We need 100 hand knobs a year for fastening a 4.8 kg centrifuge rotor to its spindle. With the knob's underside as datum, a steel stem runs up the axis. It has a 12.04 mm knurl from 8 to 20 mm, then a head 16 mm across and 3 mm thick. A disc of 35.09 mm diameter and 3 mm thickness closes the top, its lower face at 23.5 mm. Below lies a flat 42 mm washer, and an O-ring of 11.5 mm bore and 3 mm cord round the stem must be squeezed about 20% against it. A strong, gloved hand applies 6 N m, which pulls the head down with 4.5 kN. It is wiped with ethanol and autoclaved.

Turned 6061-T6, anodised, is strong enough. The head bears on a ring from 13 to 16 mm diameter, 68 mm², so 4.5 kN gives 66 MPa. The 12 mm bore grips the knurl, which takes the torque.

The grip is 56 mm across, so 6 N m needs about 210 N at its edge. Under it a 43 mm neck, 14 mm high, leaves a 6.5 mm overhang for fingertips.

The 56 flutes are 0.8 mm deep and cut with a stock 2.5 mm drill. They are drilled as full holes in the solid flange and opened when the outside is turned, which spares milling each one. They stop 1.5 mm short of the grip's top edge, so they open only downward and outward.

A 19.5 mm recess, 2.4 mm deep, squeezes the 3 mm O-ring by 0.6 mm. The 35 mm seat in the crown holds the disc by its press fit.

The part in CadQuery (millimetres):

```python
"""Knob."""

import cadquery as cq

EDGE = 0.5
PILOT_D = 12
NECK_D, NECK_H, KNOB_D, KNOB_H, KNOB_EDGE, CROWN_D, CROWN_H = 43, 14, 56, 11.5, 1, 35, 1
FLUTES, FLUTE_D, FLUTE_DEPTH, FLUTE_L = 56, 2.5, 0.8, 10
PLUG_H = 3
HEAD_D = 16
HEAD_Z = 20
HEAD_PLAY = 0.5
RECESS_D = 19.5
RECESS_DEPTH = 2.4
KNOB_TOP = NECK_H + KNOB_H + CROWN_H
FLUTE_CIRCLE_R = (KNOB_D + FLUTE_D) / 2 - FLUTE_DEPTH


def corners(body, *points):
    """Circular edges of the body at the given (radius, z) points."""
    return body.edges("%CIRCLE").filter(
        lambda e: any(abs(e.radius() - r) < 1e-3 and abs(e.Center().z - z) < 1e-3 for r, z in points)
    )


def knob_body():
    grip_top, plug_z, pocket_r = NECK_H + KNOB_H, KNOB_TOP - PLUG_H, HEAD_D / 2 + HEAD_PLAY
    body = (
        cq.Workplane("XZ")
        .polyline([
            (RECESS_D / 2, 0), (NECK_D / 2, 0), (NECK_D / 2, NECK_H), (KNOB_D / 2, NECK_H), (KNOB_D / 2, grip_top),
            (CROWN_D / 2, KNOB_TOP), (CROWN_D / 2, plug_z), (pocket_r, plug_z), (pocket_r, HEAD_Z), (PILOT_D / 2, HEAD_Z),
            (PILOT_D / 2, RECESS_DEPTH), (RECESS_D / 2, RECESS_DEPTH),
        ])
        .close()
        .revolve(360, (0, 0, 0), (0, 1, 0))
    )
    body = corners(body, (KNOB_D / 2, grip_top), (NECK_D / 2, NECK_H)).fillet(KNOB_EDGE)
    return corners(
        body, (PILOT_D / 2, HEAD_Z), (PILOT_D / 2, RECESS_DEPTH), (RECESS_D / 2, 0), (NECK_D / 2, 0)
    ).chamfer(EDGE)


flutes = (
    cq.Workplane("XY", origin=(0, 0, NECK_H))
    .polarArray(FLUTE_CIRCLE_R, 0, 360, FLUTES)
    .circle(FLUTE_D / 2)
    .extrude(FLUTE_L)
)

result = knob_body().cut(flutes)
```
